Each of a robot's four track arms swings 90 degrees up and down on a shaft, and a second shaft of 12 mm turns inside it to drive the track. Design the outer one; 48 a year.

Datum: the seat of the arm plate. Inboard of it:
- two 6805 bearings (25 × 37 × 7) at 17 to 24 and 34 to 41 mm
- a lip seal 28 × 38 × 7 at 10 to 17 mm, its housing ending at 9.5
- a clip on the inner shaft at 44.7 mm
- a chain sprocket, bore 56 mm, from 0 to 7.5 mm, to be centred

Outboard: the plate, 3 mm thick, bore 30 mm, with six M5 screws on a 45 mm circle; then a wheel at 5.2 mm.

The inner shaft runs in two bushes 12 × 16 × 12 behind a seal 12 × 22 × 7. The chain pulls 1,010 N at 10.8 mm inboard, and the track loads 147 N at 20 mm outboard. Swing torque passes from sprocket to plate. It works under water.

This shaft carries bending only. At the outer bearing's middle, 20.5 mm inboard, the moment is 1,010 × 9.7 + 147 × 40.5 = 15.8 N m. On 25 mm outside and 14 mm inside that gives 11 MPa, so the bearings and seals set the sizes, not strength.

Stainless 303 suits water and turns well. It is turned from bar, drilled, tapped and passivated, and the 28 mm seal land is plunge-ground.

That land's shoulder stops the outer bearing, and a circlip groove behind the inner one closes the stack. The flange is 56 mm across and 6 mm thick: its rim centres the sprocket, its face seats the plate, and its six M5 threads go right through. Six 8 mm holes lie between them. A 30 mm pilot centres the plate.

Inside, a 16 mm seat at each end takes a bush, with the 14 mm bore as the stop between them. The mouth opens to 22 mm for the seal, which keeps water off both bushes.

The part in CadQuery (millimetres):

```python
"""Hollow shaft. z counts outboard from the robot's middle plane; the seat of the arm plate is at z = 109."""

import cadquery as cq

LEAD_IN = 0.5
RUN = 0.04
HUB_BEARING_Y = (68, 85)
HOLLOW_Y, HOLLOW_FLANGE_D, HOLLOW_PCD, HOLLOW_PILOT = (64.5, 103, 113.9), 56, 45, 30
INNER_Y = 109


def turned(*corners):
    """A round piece about z, by its half section; a corner is (diameter, z) or (diameter, z, chamfer)."""
    points = [cq.Vector(corner[0] / 2, corner[1]) for corner in corners]
    outline = []
    for k, (point, corner) in enumerate(zip(points, corners)):
        beside = (points[k - 1], points[(k + 1) % len(points)])
        outline += [point + (other - point).normalized() * corner[2] for other in beside] if corner[2:] else [point]
    return cq.Workplane("XZ").polyline(outline).close().revolve(360, (0, 0, 0), (0, 1, 0))


SEAL_LAND = 28
HOLLOW_CLIP_Y = HUB_BEARING_Y[0] - 1.2

back, flange, nose = HOLLOW_Y
shoulder = HUB_BEARING_Y[1] + 7
shaft = turned((16, back, LEAD_IN), (25, back, LEAD_IN), (25, HOLLOW_CLIP_Y - 0.1), (23.9, HOLLOW_CLIP_Y - 0.1), (23.9, HUB_BEARING_Y[0]), (25, HUB_BEARING_Y[0]),
               (25, shoulder), (SEAL_LAND, shoulder, LEAD_IN), (SEAL_LAND, flange), (HOLLOW_FLANGE_D - RUN, flange, LEAD_IN), (HOLLOW_FLANGE_D - RUN, INNER_Y),
               (HOLLOW_PILOT - RUN, INNER_Y), (HOLLOW_PILOT - RUN, nose, LEAD_IN), (22, nose, LEAD_IN), (22, nose - 7.4), (16, nose - 7.4, LEAD_IN), (16, nose - 20),
               (14, nose - 20), (14, back + 12), (16, back + 12))

seat = cq.Workplane("XY", origin=(0, 0, INNER_Y))
shaft = shaft.copyWorkplane(seat).polarArray(HOLLOW_PCD / 2, 0, 360, 6).hole(5, INNER_Y - flange)
shaft = shaft.copyWorkplane(seat).polarArray(43 / 2, 30, 360, 6).hole(8, INNER_Y - flange)

result = shaft
```
